Turned by a knob, this part sends a burette's reagent either to the spout or, a quarter turn on, back into the bottle, tight at 1 bar and at 5 bar when the motor stalls. It lies along x in a soft fluoropolymer block, in a 1:10 conical bore that is 10 mm wide at x = 0, widens toward +x and ends at x = ±17 mm; 3 mm ports meet the bore at x = 0 from the pump above and the spout in front, and at x = 6.5 mm from the pump above and the bottle below. The knob's hub sits at x = 35 to 48 mm with a 2 mm cross pin at 42 mm; at the other end come an 8 x 4 mm O-ring squeezed to 3 mm, a 1.5 mm washer whose 8.4 mm hole has a flat 3.2 mm from the axis, an M8 nut 6.8 mm high, and a cap at x = -32.5 mm. Ethanol, dilute acid, alkali and steam at 121 °C reach it; 2,000 a year.

Two drillings of 3 mm meet on the axis at x = 0 and turn the flow from the pump to the spout. A third goes straight across at x = 6.5 mm. It lies level while the spout is open, and a quarter turn stands it upright between pump and bottle and shuts the other way. The land between them is 3.5 mm.

The plug is turned from PCTFE, which bears the reagents and the steam and is stiffer than PTFE, so its thread and flats keep their shape.

The squeezed O-ring pulls the cone into its bore. The cone starts 1 mm inside the small end and stands 1 mm out of the large one. It can thus move in by 1 mm, or 0.1 mm on the diameter, as the faces wear; the nut must then be tightened to restore the O-ring's squeeze.

The 10 mm stem has a flat for the knob and a 1.98 mm hole that grips the pin. The M8 stud has a flat 3 mm from the axis, which turns the washer with it. It ends 1.2 mm past the nut and 3 mm short of the cap.

CAD program (FreeCAD, mm):

```python
"""Valve plug. Along x; nut, washer and O-ring draw its cone in. The angled passage feeds the spout; a quarter turn brings the straight one upright, between pump and bottle."""

import FreeCAD as App
import Part
from FreeCAD import Vector

LIGHT = 0.02
PORT = 3
PLUG_D = 10
PLUG_TAPER = 0.1
SPOT_X = 17
RETURN_AT = (6.5, 0)
STEM_END = 48
FLAT_FROM = 32
FLAT_Z = 3.5
KNOB_PIN_X = 42
STUD_D = 8
STUD_L = 13.5
STUD_FLAT = 3
PIN_D = 2


def revolved(profile):
    """A profile of (radius, height) turned about z."""
    points = [Vector(r, 0, z) for r, z in profile]
    face = Part.Face(Part.makePolygon(points + points[:1]))
    return face.revolve(Vector(0, 0, 0), Vector(0, 0, 1), 360)


def drilled(d, depth):
    """A blind hole from z = 0 up, with the drill's point."""
    return revolved([(0, 0), (d / 2, 0), (d / 2, depth), (0, depth + 0.3 * d)])


def plug_r(x):
    return (PLUG_D + PLUG_TAPER * x) / 2


PLUG_R, CONE_FROM, CONE_TO = PLUG_D / 2, 1 - SPOT_X, SPOT_X + 1
STUD_TIP = CONE_FROM - STUD_L
PLUG_STUD = [(STUD_D / 2 - 0.8, STUD_TIP), (STUD_D / 2, STUD_TIP + 0.8), (STUD_D / 2, CONE_FROM)]
PLUG_CONE = [(plug_r(x) + LIGHT / 2, x) for x in (CONE_FROM, CONE_TO)]
PLUG_STEM = [(PLUG_CONE[1][0], CONE_TO + 2), (PLUG_R, CONE_TO + 2), (PLUG_R, STEM_END - 0.5), (PLUG_R - 0.5, STEM_END)]

plug = revolved([(0, STUD_TIP), *PLUG_STUD, *PLUG_CONE, *PLUG_STEM, (0, STEM_END)])
plug = plug.rotated(Vector(0, 0, 0), Vector(0, 1, 0), 90)

blind = drilled(PORT, PLUG_D + PORT / 2).rotated(Vector(0, 0, 0), Vector(1, 0, 0), 180).translated(Vector(0, 0, PLUG_D))
plug = plug.cut([blind, blind.rotated(Vector(0, 0, 0), Vector(1, 0, 0), 90)])

return_hole = Part.makeCylinder(PORT / 2, 2 * PLUG_D, Vector(RETURN_AT[0], RETURN_AT[1] - PLUG_D, 0), Vector(0, 1, 0))
pin_hole = Part.makeCylinder((PIN_D - LIGHT) / 2, 2 * PLUG_D, Vector(KNOB_PIN_X, 0, -PLUG_D))
plug = plug.cut([return_hole, pin_hole])

for x, z in ((FLAT_FROM, FLAT_Z), (-SPOT_X - STEM_END, STUD_FLAT)):
    plug = plug.cut(Part.makeBox(STEM_END, PLUG_D, PLUG_D, Vector(x, -PLUG_D / 2, z)))

result = plug.removeSplitter()
Part.show(result)
```
